The removable nose of a research drone holds a slide-out equipment rack, and one cross wall must carry its rear end; a smaller frame at station 200 holds the front end up and down. The wall's rear face is at station 555; the hull there runs from about z 346 to 768 on the aircraft's datum and is 246 mm wide, with a 2 mm skin.

The rack's end plate screws on from behind with six M5, at x ±40, z 375; x ±100, z 430; and x ±78, z 672. The rack draws out aft through the wall. It is 168 mm wide from z 415 to 579, with a 115 mm wide battery below it down to z 391, a 68 mm wide gyro up to z 659 and a thin aerial at x −46 up to z 681. A cable loom passes over the rack at about z 738, with a 7 mm air hose on each side of it at x ±41. Launch pulls the loaded rack aft with 2.2 kN, up to 860 N on one screw. Build rate: three a year.

This wall is a ring: the rack must pass through it, yet hang on it. I rout it from 12 mm plywood, which takes a 10 mm long threaded insert in each 7.5 mm hole. The worst screw's 860 N shears the wood round its insert with 860 / (π × 10 × 10) = 2.7 MPa.

The opening follows the rack and not a plain rectangle. It is 176 mm wide beside the trays, 4 mm clear each side, and narrows below for the battery and above for gyro and aerial. That leaves wood for the lower and upper screws. At the middle pair about 8 mm remains between hole and opening.

A separate notch, 92 mm wide from z 726 up, takes the loom and both hoses. The edge is bevelled, because the hull widens through the wall's thickness, and is bonded to the skin along the belly and both sides.

The model, in CadQuery:

```python
"""Nose bulkhead. The rack draws out aft through its opening.

Drawn flat: x and y are the aircraft's x and z; the rear face lies at z = 0, the front face at z = 12.
"""

import math
import cadquery as cq

BOND = 0.15  # glue line
DRAFT = 2  # of the formed shells, at their rims
HULL_WALL = 2
HULL = (
    (10, 451, 10, 463, 6, 0.5, 2, 2),
    (14, 443, 14, 474, 16, 0.46, 2, 2),
    (26, 433, 26, 495, 30, 0.41, 2.05, 2),
    (52, 421, 52, 526, 47, 0.38, 2.1, 2.05),
    (102, 406, 102, 570, 67, 0.37, 2.25, 2.1),
    (182, 389, 182, 622, 87, 0.38, 2.45, 2.2),
    (300, 371, 300, 682, 106, 0.39, 2.7, 2.35),
    (450, 354, 450, 739, 119, 0.41, 2.9, 2.55),
    (610, 341, 610, 784, 125, 0.425, 3.1, 2.8),
    (720, 334, 720, 807, 127, 0.433, 3.2, 2.95),
    (790, 331, 790, 819, 127, 0.435, 3.2, 3.1),
    (860, 329, 895, 832, 127, 0.433, 3.2, 3.35),
    (930, 328, 1040, 840, 127, 0.42, 3.2, 3.6),
    (985, 328, 1195, 836, 126, 0.39, 3.1, 3.4),
    (1030, 328, 1290, 795, 125, 0.35, 3, 2.6),
    (1065, 328, 1290, 718, 123, 0.34, 2.9, 2.2),
    (1105, 328, 1275, 632, 120, 0.36, 2.8, 2.05),
    (1160, 328, 1285, 558, 113, 0.41, 2.6, 2),
    (1250, 329, 1345, 514, 103, 0.46, 2.4, 2),
    (1420, 333, 1470, 497, 91, 0.5, 2.2, 2),
    (1700, 341, 1700, 491, 79, 0.5, 2.1, 2),
    (2070, 352, 2070, 484, 66, 0.5, 2, 2),
    (2430, 361, 2430, 476, 55, 0.5, 2, 2),
    (2680, 367, 2680, 470, 48, 0.5, 2, 2),
    (2800, 372, 2800, 467, 43, 0.5, 2, 2),
    (2875, 382, 2875, 462, 36, 0.5, 2, 2),
    (2920, 397, 2920, 452, 25, 0.5, 2, 2),
    (2940, 411, 2940, 439, 13, 0.5, 2, 2),
    (2945, 419, 2945, 431, 6, 0.5, 2, 2),
)
NOSE_ROWS = (0, 10)
NOSE_BULKHEAD = (555, 12)
INSERT = (10, 10, 7.5)  # M5: length, over the wood thread, pilot
PAYLOAD_TRAY_T = 15
PAYLOAD_TRAY_Z = 415
TRAY_HALF = 84
LOWER_DECK = PAYLOAD_TRAY_Z + PAYLOAD_TRAY_T
RACK_SCREWS = [(side * x, z) for x, z in ((40, 375), (100, LOWER_DECK), (78, 672)) for side in (-1, 1)]  # the middle pair, beside the payload tray, holds it at launch
LOOM_NOTCH = (92, 726)  # width and floor of the notch in the bulkhead's top: the only opening left free once the rack's end plate is on


def eased(rows, first, last, between=4):
    """Rows on curves that pass through the given ones and never overshoot them."""
    steps = [math.hypot((b[0] - a[0] + b[2] - a[2]) / 2, max(abs(b[k] - a[k]) for k in (1, 3, 4))) for a, b in zip(rows, rows[1:])]
    rates = [[(v - u) / h for u, v in zip(a, b)] for a, b, h in zip(rows, rows[1:], steps)]
    slopes = [rates[0], *([2 * p * q / (p + q) if p * q > 0 else 0 for p, q in zip(a, b)] for a, b in zip(rates, rates[1:])), rates[-1]]
    out = []
    for k in range(first, last):
        for t in (i / between for i in range(between)):
            out.append([(1 + 2 * t) * (1 - t) ** 2 * a + t * (1 - t) ** 2 * steps[k] * p + t * t * (3 - 2 * t) * b + t * t * (t - 1) * steps[k] * q
                        for a, b, p, q in zip(rows[k], rows[k + 1], slopes[k], slopes[k + 1])])
    return [*out, list(rows[last])]


def arch(row, count=24):
    """Points at even steps round half a section, from keel to crest; both ends lie 1 past the middle plane."""
    y0, z0, y1, z1, half, widest, below, above = row
    length, fine = math.hypot(y1 - y0, z1 - z0), []
    for k in range(-150, 151):
        c, s, n = math.cos(k * math.pi / 300), math.sin(k * math.pi / 300), above if k > 0 else below
        r = (abs(c) ** n + abs(s) ** n) ** (-1 / n)
        fine.append(((half + 1) * r * c - 1, widest + r * s * ((1 - widest if k > 0 else widest) - math.tan(math.radians(DRAFT)) * half * r * c / length)))
    run = [0]
    for a, b in zip(fine, fine[1:]):
        run.append(run[-1] + math.hypot(b[0] - a[0], (b[1] - a[1]) * length))
    points = []
    for s in (run[-1] * k / count for k in range(count + 1)):
        i = next((i for i, reached in enumerate(run) if reached > s), len(run) - 1)
        x, t = (a + (b - a) * (s - run[i - 1]) / (run[i] - run[i - 1]) for a, b in zip(fine[i - 1], fine[i]))
        points.append(cq.Vector(x, y0 + (y1 - y0) * t, z0 + (z1 - z0) * t))
    return points


def straights(*corners):
    return [cq.Edge.makeLine(a, b) for a, b in zip(corners, corners[1:])]


def rate(points, k):
    """The direction of a row of points at its k-th."""
    if k in (0, len(points) - 1):
        a, b, c = points[:3] if k == 0 else points[:-4:-1]
        return (b * 4 - a * 3 - c) * (0.5 if k == 0 else -0.5)
    return (points[k + 1] - points[k - 1]) * 0.5


def lines(rows, first, last):
    """The lofting lines of a body: each section's points with their outward normals."""
    grid = [arch(row) for row in eased(rows, first, last)]
    stringers = list(zip(*grid))
    return [[(p, rate(stringers[j], i).cross(rate(ring, j)).normalized()) for j, p in enumerate(ring)] for i, ring in enumerate(grid)]


def half_body(rows, span, inset=0.0, skirt=7):
    """The solid on the +x side of the middle plane, inset from the outer skin, with a skirt past that plane."""
    rings, wires = lines(rows, *span), []
    for i, ring in enumerate(rings):
        points = [p - n * inset for p, n in ring]
        if i in (0, len(rings) - 1):
            points = [cq.Vector(p.x, points[len(points) // 2].y, p.z) for p in points]
        step = sum((b - a).Length for a, b in zip(points, points[1:])) / (len(points) - 1)
        lean = (ring[-1][0] - ring[0][0]).normalized() * math.tan(math.radians(DRAFT))
        across = cq.Vector(1, 0, 0)
        curve = cq.Edge.makeSpline(points, tangents=[(lean + across) * step, (lean - across) * step], parameters=list(range(len(points))), scale=False)
        hem = [points[-1], *(cq.Vector(-skirt, p.y, p.z) + lean * (way * skirt) for p, way in ((points[-1], 1), (points[0], -1))), points[0]]
        wires.append(cq.Wire.assembleEdges([curve, *straights(*hem)]))
    return cq.Solid.makeLoft(wires)


def girth(body, y, count=48):
    """Points (x, z) round a half body's skin where the station y cuts it."""
    section = cq.Face.makePlane(2000, 2000, (0, y, 550), (0, 1, 0)).intersect(body)
    cut = cq.Wire.assembleEdges([edge for edge in section.Edges() if edge.Center().x > 0])
    return [(p.x, p.z) for p in (cut.positionAt(k / count) for k in range(count + 1))]


def hull_girth(body, y):
    """The closed outline that a frame has at y."""
    points = girth(body, y)
    side = min(points, points[::-1], key=lambda run: run[0][1])
    side = [(0, side[0][1] + 0.05), *side[1:-1], (0, side[-1][1] - 0.05)]
    return cq.Wire.assembleEdges(
        [cq.Edge.makeSpline([cq.Vector(way * x, z, 0) for x, z in side[::way]], parameters=list(range(len(side)))) for way in (1, -1)]
    )


def bevelled(body, y, thickness):
    """A frame's blank, whose edge follows the skin from its rear face to its front face."""
    front = hull_girth(body, y - thickness).translate(cq.Vector(0, 0, thickness))
    return cq.Solid.makeLoft([hull_girth(body, y), front], True)


def opening(width, bottom, top, radius, depth):
    return (
        cq.Workplane("XY")
        .center(0, (bottom + top) / 2)
        .rect(width, top - bottom)
        .extrude(depth)
        .edges("|Z")
        .fillet(radius)
    )


thickness = NOSE_BULKHEAD[1]
nose = half_body(HULL, NOSE_ROWS, HULL_WALL + BOND)

side = [(62, 388), (TRAY_HALF + 4, 407), (TRAY_HALF + 4, 620), (52, 686)]
way = (
    cq.Workplane("XY")
    .polyline([*side, *[(-x, z) for x, z in side[::-1]]])
    .close()
    .extrude(thickness)
    .edges("|Z")
    .fillet(6)
)
bores = cq.Workplane("XY").pushPoints(RACK_SCREWS).circle(INSERT[2] / 2).extrude(thickness)

result = (
    cq.Workplane(obj=bevelled(nose, *NOSE_BULKHEAD))
    .cut(way)
    .cut(opening(*LOOM_NOTCH, 800, 6, thickness))
    .cut(bores)
)
```
